Two shafts in a switchgear mechanism run in bearings outside their frame walls. One housing must serve all four places.

Datum is the wall's outer face and the shaft's axis. The wall is 6 mm thick, with a throat 44 mm wide that ends in a half-circle round the axis and is open toward the front, so that a shaft can be slid in with its bearings on. Three M6 threads in the wall lie 38 mm from the axis: one straight below, and two above, 35 degrees either side of the vertical.

The bearing is 52 mm outside and 15 mm wide; its inner end lies 2 mm outside the wall. Rotating parts up to 32 mm across pass through the wall beside it. At one place a flywheel 130 mm across turns 18 mm outside the wall; three 14 mm holes in it can be brought in line with the threads, to let the bolts in. The bearing there is a one-way bearing of the same size, which keeps a partly charged spring from running back with up to 40 N m. It can also lock in the blow when the charged shaft lands on its latch, up to 2.3 kN at 36 mm from the axis: then about 80 N m try to turn its outer ring in the housing.

The worst radial load is about 4.2 kN. Dry indoor air; 8,000 housings a year.

With the throat open at the front, the housing has to carry the load into the wall by its flange and bolts as well as by its spigot. It is turned from hollow bar in 11SMnPb30, a free-cutting steel, because 8,000 a year make cutting time count.

A flange 90 mm across and 6 mm thick bears on the wall. Its three 6.6 mm holes match the threads; if the bolts alone took 4.2 kN, each would see about 70 MPa in shear. None sits directly behind the bearing, so a spanner reaches all three from the front. A 43.9 mm spigot, 5.5 mm long, centres the housing in the throat's end without showing inside.

The seat is ground to 51.98 mm for a light press fit, with a shoulder 2 mm from the wall. Round it stands a 4 mm wall. The housing ends at 17 mm, 1 mm short of the flywheel. The 34 mm opening clears the rotating parts by 1 mm all round.

The press fit alone doesn't hold the one-way bearing. With 0.02 mm of interference, and the bearing's ring taken as 4 mm thick like the wall round it, the seat presses with about 6 MPa; at a friction of 0.1 that holds about 40 N m, half of the 80 N m that a locked-in blow brings. A bearing 0.013 mm under size leaves 0.007 mm and about 14 N m. So at that place the outer ring is pressed in with retaining compound, on a degreased seat and with none let into the bearing. Between the ring's rounded edges about 13 mm of its width is bonded: at 10 MPa in shear that holds about 550 N m, and still 110 N m if pressing wipes four fifths of the compound away. A worn one-way bearing is then replaced together with its housing.

The model, in build123d:

```python
"""Bearing housing."""

from functools import cache
from build123d import *

def polar(centre, radius, angle):
    return Vector(centre) + Vector(radius, 0).rotate(Axis.Z, angle)


ZERO = Vector(0, 0)
WALL = 6
BEARING_D = 52
BEARING_W = 15
SPIGOT_D, FLANGE_D, FLANGE_T, HOUSING_D, BEARING_SEAT = 44, 90, 6, 60, 2
HOUSING_BOLTS = [polar(ZERO, 38, a) for a in (55, 125, 270)]  # none lies behind the housing, so a spanner reaches each from the front
CLEAR = {3: 3.4, 4: 4.5, 5: 5.5, 6: 6.6, 8: 9, 10: 11, 12: 13.5}


def half_section(*points):
    """(radius, height) points of a turned piece."""
    with BuildSketch(Plane.XZ) as sketch:
        Polygon(*points, align=None)
    return sketch.sketch


@cache
def make_bearing_housing():
    """The flange bears on z = 0; the spigot sits in the end of the wall's throat. A one-way bearing is also bonded into the seat."""
    top = BEARING_SEAT + BEARING_W
    with BuildPart() as housing:
        revolve(half_section((17, -WALL + 0.5), (SPIGOT_D / 2 - 0.05, -WALL + 0.5), (SPIGOT_D / 2 - 0.05, 0), (FLANGE_D / 2, 0), (FLANGE_D / 2, FLANGE_T),
                             (HOUSING_D / 2, FLANGE_T), (HOUSING_D / 2, top), (BEARING_D / 2 + 0.5, top), (BEARING_D / 2 - 0.01, top - 0.5), (BEARING_D / 2 - 0.01, BEARING_SEAT),
                             (23, BEARING_SEAT), (20, 1), (17, 1)), Axis.Z)
        with Locations(*HOUSING_BOLTS):
            Hole(CLEAR[6] / 2)
    return housing.part


result = make_bearing_housing()
```
